Two quadcopter arms meet end to end on a floor plate, and this piece holds their roots down from above. Measured from the craft's centre, x sideways and y outward, M3 screws come up through each arm at (±10, 35.5) and (±19, 33). The inner two run into 6 mm standoffs that stand on this piece. The outer two need press nuts, which take a 4.2 mm hole and have a 6.3 mm flange on top.

At full thrust, 28 N at a motor 107 mm beyond the clamp's edge, each arm levers on its inner end about 20 mm behind that edge. It pushes up here with about 180 N. A circuit board reaches y = 24.4, and the floor plate is 46.6 mm wide. On the rear one, battery leads and a capacitor are bedded on top. Yearly need: 40,000.

The arm lifts hardest at the outer edge, so that is where the clamp must be held. The outer screws sit only about 5 mm inside the point where the arm leaves the clamp, which keeps the bending short. If one press nut held an arm alone, about 15 mm from the arm's inner end, it would carry 28 × 127 / 15, or about 240 N. Its flange would bear on 17 mm² at about 14 MPa, which phenolic laminate stands easily. It is also light, and it insulates under the battery leads.

The piece is routed from 2.5 mm sheet. It is 46.6 mm wide, the same as the floor plate, and 12 mm deep. The inner edge is straight at y = 28, which leaves 3.6 mm to the board. The outer edge slopes back from the middle toward both ends. The inner screws have 3.2 mm clearance holes, and the outer pair 4.2 mm holes for the nuts.

CAD program (CadQuery, mm):

```python
"""Arm clamp."""

import cadquery as cq

PLATE_T = 2.5
M3_CLEAR = 3.2
PRESS_NUT_HOLE = 4.2
MID_POST = (10, 35.5)
ARM_NUT = (19, 33)
ROOT_Y = 28  # arms and clamps begin here, 3.6 clear of the speed controller's battery tongue
SHOULDER_Y = 37.5
CLAMP_HALF = [(23.3, ROOT_Y), (23.3, SHOULDER_Y), (14, 40)]


def whole(half):
    """A symmetric outline from its +x half."""
    return half + [(-x, y) for x, y in reversed(half)]


def pair(place):
    return [(-place[0], place[1]), place]


clamp = (
    cq.Workplane("XY")
    .polyline(whole(CLAMP_HALF))
    .close()
    .extrude(PLATE_T)
)

# shoulder corners, then the root and top corners
clamp = clamp.edges("|Z").filter(lambda e: abs(e.Center().y - SHOULDER_Y) < 0.01).fillet(3)
clamp = clamp.edges("|Z and (<Y or >Y)").fillet(4)

clamp = (
    clamp.faces(">Z")
    .workplane(origin=(0, 0, 0))
    .pushPoints(pair(MID_POST))
    .hole(M3_CLEAR)
    .faces(">Z")
    .workplane(origin=(0, 0, 0))
    .pushPoints(pair(ARM_NUT))
    .hole(PRESS_NUT_HOLE)
)

result = clamp
```
